- Number needed: 120 a year, four to a trolley.
- Job: a small bracket inside the trolley's round nose that supports the deck and the equipment tub standing on it.
- Datum: the centre of the nose, at the height of its hoop's axis.
- Hoop: 22 mm round tube, bent to a 200 mm radius. The bracket springs from its inner side.
- Deck: a thin sheet, its edge at radius 188, its underside 11 mm above the datum, level with the hoop's crown.
- Tub: its foot ring covers radius 164 to 182. At two of the four places an M4 screw comes up from below at radius 173, through the deck into that ring. All four brackets should be alike.
- Load: the tub with bottles and batteries, about 30 kg; design for two brackets taking it all, 147 N each.
- Drinks get spilled over it.

The bracket is a short cantilever, so a flat tab is enough: 4 mm 304, laser-cut, 24 mm wide and 30 mm long at the middle. It is welded to the hoop and plated with it.

Its top lies flush with the hoop's crown, so its lower edge is 7 mm above the hoop's axis. There the tube's flank stands at radius 191.5. The outer end is cut to that arc and touches along its whole width. Above the lower edge the tube curves away and leaves a groove for the weld, outside the deck's edge.

With the load at the screw circle the lever is 18.5 mm: 147 x 18.5 / 64 mm³ = 42 MPa.

The hole is 5.5 mm for an M4 screw, to allow for the weld's pull. All four have it, though only two use it, so there is one blank to cut. The inner corners are rounded to 8 mm.

The model, in CadQuery:

```python
"""Tub rest. z = 0 is its underside, 7 mm above the hoop's axis."""

from math import sqrt
import cadquery as cq

CLEAR = {3: 3.4, 4: 4.5, 5: 5.5, 6: 6.6, 8: 9, 10: 10.5}
TUBE = 22
HALF = 200  # radius of the nose, to the hoop's axis
WHEEL_D = 375
RAIL_Z = WHEEL_D / 2
TAB_T = 4
TAB_W = 24
TAB_L = 30
DECK_Z = RAIL_Z + TUBE / 2  # underside
TAB_Y = HALF - sqrt((TUBE / 2) ** 2 - (DECK_Z - TAB_T - RAIL_Z) ** 2)  # radius at which the tab meets the hoop
TUB_SCREW_R = 173


def tub_rest_blank(thick):
    """About the middle of the nose; its outer end follows the hoop."""
    inner = TAB_Y - TAB_L
    corner = sqrt(TAB_Y**2 - (TAB_W / 2) ** 2)
    return (
        cq.Workplane("XY")
        .moveTo(inner, -TAB_W / 2)
        .lineTo(corner, -TAB_W / 2)
        .threePointArc((TAB_Y, 0), (corner, TAB_W / 2))
        .lineTo(inner, TAB_W / 2)
        .close()
        .extrude(thick)
        .edges("|Z and <X")
        .fillet(8)
        .faces(">Z")
        .workplane(origin=(TUB_SCREW_R, 0, 0))
        .hole(CLEAR[5])
    )


result = tub_rest_blank(TAB_T)
```
